This is a straight leg of a folding tripod stool. It turns on a pin near its middle, carries a corner of the seat at its top and stands in a moulded foot. Two of this kind go into each stool: 100,000 a year.

Measured from the pin's centre, along the leg:

- Pin: 5 mm, square to the plane in which the leg leans. The leg passes through a hub with 19.45 mm slots and rests open in cradles of 19.1 mm bore, 39° from upright.
- Top: a plug's shoulder, level when the leg is open, crosses the leg's axis at 246 mm.
- Seat rivet: 4 mm, at 235 mm, through the lower side of the leaning leg, turned 5.4° toward the pin's outer end.
- Bottom: the foot's level inner floor lies 207 mm below the pin, measured upright. Two 4.6 mm barbs catch at 251.5 mm, in line with the pin's direction.
- Load at the hub: 60 N m with 620 N thrust; margin 1.5 against yield.
- Mass at most 170 g. Wet outdoor use.

The cradles call for a 19.05 mm tube, a stock size. Drawn 7075-T6 with a 2 mm wall has a section modulus of 414 mm³, so bending and thrust give about 151 MPa. Against 455 MPa yield that is a margin of 3.0. The tube weighs 154 g, where steel with a 1 mm wall would weigh about 228 g.

Both ends are mitred at 39°, parallel to each other, so one saw setting cuts them and each seats flat on its neighbour. The length on the axis is 512 mm.

The pivot and barb holes are both 5.2 mm and go through both walls in one direction, so one drill does both. The pivot hole lies on the neutral axis of the main bending. The 4.1 mm rivet hole goes through one wall only. Clear anodising, done after sawing and drilling and then sealed, keeps off corrosion, to which 7075-T6 is more prone than 6061-T6.

The place beside the hub sets the alloy and the wall. In the cheaper 6061-T6, with 275 MPa yield, local yield there is estimated at only 1.3 times the load. This misses the required margin of 1.5, which takes a yield of 317 MPa. With 7075-T6 the local margin is about 2.1. A 1.5 mm wall would bring it down to about 1.2, as the wall's local strength in bending goes with the square of its thickness. The stool's third leg bears the same load, so its designer is asked to use the same tube.

The model, in OpenSCAD:

```openscad
// Leg.

$fn = 96;

LEAN = 39;
OFFSET = 19;
PIVOT_Z = 211;
TO_FLOOR = PIVOT_Z / cos(LEAN);
TUBE_D = 19.05;  // drawn 7075-T6, clear anodised and sealed after drilling
TUBE_WALL = 2;
LEG_TOP = 246;  // length above the pivot
PIVOT_HOLE = 5.2;
SOLE_T = 4;
BARB_AT = 20;
LEG_BOTTOM = TO_FLOOR - SOLE_T / cos(LEAN);
RIVET_HOLE = 4.1;
RIVET_AT = 235;
MITRE = TUBE_D * tan(LEAN);  // rise of the mitre over one tube diameter
TWIST = atan(OFFSET / (LEG_TOP * sin(LEAN)));  // of the seat, so that its corners meet the leg tops
FACING = -atan(tan(TWIST) * cos(LEAN));
CROSS_HOLES = [0, BARB_AT - TO_FLOOR];

// the mitre stands on the sole and keeps it flat; the same mitre seats the plug
module mitred() {
    rotate([90, 0, 90])
        linear_extrude(2 * TUBE_D, center = true)
            polygon([
                [-TUBE_D, -LEG_BOTTOM - MITRE],
                [TUBE_D, -LEG_BOTTOM + MITRE],
                [TUBE_D, LEG_TOP + MITRE],
                [-TUBE_D, LEG_TOP - MITRE],
            ]);
}

module cross_holes() {
    for (z = CROSS_HOLES)
        translate([0, 0, z])
            rotate([0, 90, 0])
                cylinder(h = 2 * TUBE_D, d = PIVOT_HOLE, center = true);
}

module top_hole() {
    rotate([0, 0, FACING])
        translate([0, 0, RIVET_AT])
            rotate([-90, 0, 0])
                cylinder(h = TUBE_D, d = RIVET_HOLE);
}

module leg() {
    difference() {
        intersection() {
            linear_extrude(2 * (LEG_BOTTOM + TUBE_D), center = true)
                difference() {
                    circle(d = TUBE_D);
                    circle(r = TUBE_D / 2 - TUBE_WALL);
                }
            mitred();
        }
        cross_holes();
        top_hole();
    }
}

leg();
```
